The link between shoulder and elbow of a toy robot's left arm. Origin on the shoulder pivot; X outward, Y up, Z forward.
- Shoulder: a hollow ball, 11.1 mm radius inside, with a 4.5 mm pivot along Z. Ribs bear at Z 3.7. At the rear a land at Z -4.48 squeezes a 5 x 1 O-ring to 0.78 mm against the link.
- The link leaves through a slot 7.8 mm wide whose lower end is at X -4.4. It runs round the outer side to X 2.5 on top of the ball. The slot should look closed in every pose. The ball's flat inner wall is at X -4.6.
- Travel: 80 degrees outward from hanging, with firm ends.
- Elbow: axis along X at Y -19.5. Forearm cheeks at X 4.7 and -4.45, with 4.2 mm sockets ending at X 7.2 and -6.6, and 9.4 mm of room round the axis between them. A 5 x 1 O-ring seated at X 5.18 needs squeezing to 0.78 mm.
- Worst load: a 250 g toy lifted by its hand, 52 mm from the pivot.
- Yearly need: 100,000.

Lifting the toy puts 2.5 N x 52 mm, or 130 N mm, on the link. I make it 7.4 mm thick, which fills the space between the ribs and the O-ring, and 8.8 mm wide. Solid ABS of that size would sink, so it is cored from the torso's side, where the pocket is least seen. The two walls left are about 1.9 mm each; alone they have a section modulus of 49 mm³, so the stress is under 3 MPa.

A cam of 10.3 mm radius grows round the pivot and fills the ball's slot above the arm once that is about 40 degrees up. A flat on it meets the ball's inner wall at 80 degrees, and at rest the link's edge lies on the slot's end. The flat is a broad face. At rest only the two walls beside the pocket bear, each on about 1.8 x 2 mm; 130 N mm at 11 mm from the pivot is 12 N, which presses them with under 2 MPa.

The slot does not look closed in every pose. With the arm down it is open above the cam from X 2.5 to X 8.3, and with the arm at 80 degrees about 15 mm of it is open below the link. No rigid link can close it in this ball: whatever covers the slot at one end of the travel runs into the inner wall at the other. A full disc of 10.3 mm radius would reach 5.7 mm past that wall.

The lead engineer must therefore choose before the part is made. Either the slot stays open as above, or ball and link change together. The cam then becomes a full disc, cored from front and rear, with the link's pocket starting below it. The ball's inner wall moves from X -4.6 to X -10.6, which sets the arm 6 mm further out, and the slot's upper end comes down to stop the link's edge at 80 degrees. Until that is decided I keep the cam and its flat, which fit the given ball and stop the arm at 80 degrees.

At the elbow a 9 mm barrel carries 4 mm pegs, 2.6 mm long outside and 2 mm inside, in one piece with the link. It ends at X 4.4, which squeezes the O-ring. The mould parts at Z 0. The pockets run across that draw, so one side core forms them.

The part in CadQuery (millimetres):

```python
"""Left upper arm."""

import math
import cadquery as cq

OUTER = 1
INNER = -1
LIMB_WALL = 1.7
DRAFT = 0.75  # bosses and ribs
PLAY = 0.2  # moulded pegs in their bores
SHOULDER_BASE = -6.3
LINK_T = 7.4
LINK_W = 8.8
LINK_CAM_R = 10.3
PIVOT_D = 4.5
UPPER_ARM = 19.5
ELBOW_R, ELBOW_PEG_D, ELBOW_PEG_L = 4.5, 4, {INNER: 2, OUTER: 2.6}
SPREAD_RANGE = 80


def toward(at, distance, angle):
    return at[0] + distance * math.cos(math.radians(angle)), at[1] + distance * math.sin(math.radians(angle))


def link_pockets():
    """The link and its barrel are cored out from the side of the torso."""
    floor = LINK_W / 2 - LIMB_WALL
    low, high = 3.4 - UPPER_ARM, -5
    section = cq.Sketch().rect(3.6, high - low).vertices().fillet(0.8)
    pocket = cq.Workplane("ZY", origin=(floor, (low + high) / 2, 0)).placeSketch(section).extrude(floor + 25, taper=-1)
    bore = cq.Workplane("ZY", origin=(floor, -UPPER_ARM, 0)).circle(0.9).extrude(floor + 25, taper=-0.5)
    return pocket, bore


def make_left_upper_arm():
    half, stop = LINK_W / 2, -SHOULDER_BASE - LIMB_WALL

    # a cam covers the shoulder's slot above a raised arm; its flat ends the spread
    face, flat = LINK_T / 2, toward((0, 0), stop, 180 - SPREAD_RANGE)
    cam = (
        cq.Workplane("XY")
        .polyline([(0, -12), (15, -12), toward(flat, 15, 90 - SPREAD_RANGE), toward(flat, 1.5, 90 - SPREAD_RANGE), (0, 0)])
        .close()
        .extrude(face, taper=0.8)
    )
    link = cq.Workplane("XY").circle(LINK_CAM_R).extrude(face, taper=0.8).intersect(cam)
    link = link.union(cq.Workplane("XY").circle((LINK_W - 0.1) / 2).extrude(face, taper=0.8))
    link = link.union(cq.Workplane("XY", origin=(0, -UPPER_ARM / 2, 0)).rect(LINK_W, UPPER_ARM).extrude(face, taper=0.8))

    pivot = cq.Workplane("XY").circle((PIVOT_D + PLAY + 0.1) / 2).extrude(LINK_T, taper=-DRAFT)
    section = (
        cq.Sketch()
        .polygon([(5.6, -5.8), (8.6, -2.2), (8.4, 2.6), (5.6, 2.6), (5.6, -5.8)])
        .vertices()
        .fillet(0.5)
    )
    recess = cq.Workplane("XY", origin=(0, 0, 1)).placeSketch(section).extrude(4, taper=-1)
    link = link.cut(pivot).cut(recess)
    link = link.union(link.mirror("XY"))

    # the elbow's barrel and pegs
    r = ELBOW_PEG_D / 2

    def profile(peg):
        return [(peg, 0), (peg, r - 0.3), (peg - 0.3, r), (half + 0.05, r), (half - 0.06, ELBOW_R)]

    outer = profile(half + ELBOW_PEG_L[OUTER])
    inner = [(-x, y) for x, y in reversed(profile(half + ELBOW_PEG_L[INNER]))]
    barrel = (
        cq.Workplane("XY", origin=(0, -UPPER_ARM, 0))
        .polyline(outer + inner)
        .close()
        .revolve(360, (0, 0, 0), (1, 0, 0))
    )
    link = link.union(barrel)

    for pocket in link_pockets():
        link = link.cut(pocket)
    return link


result = make_left_upper_arm()
```
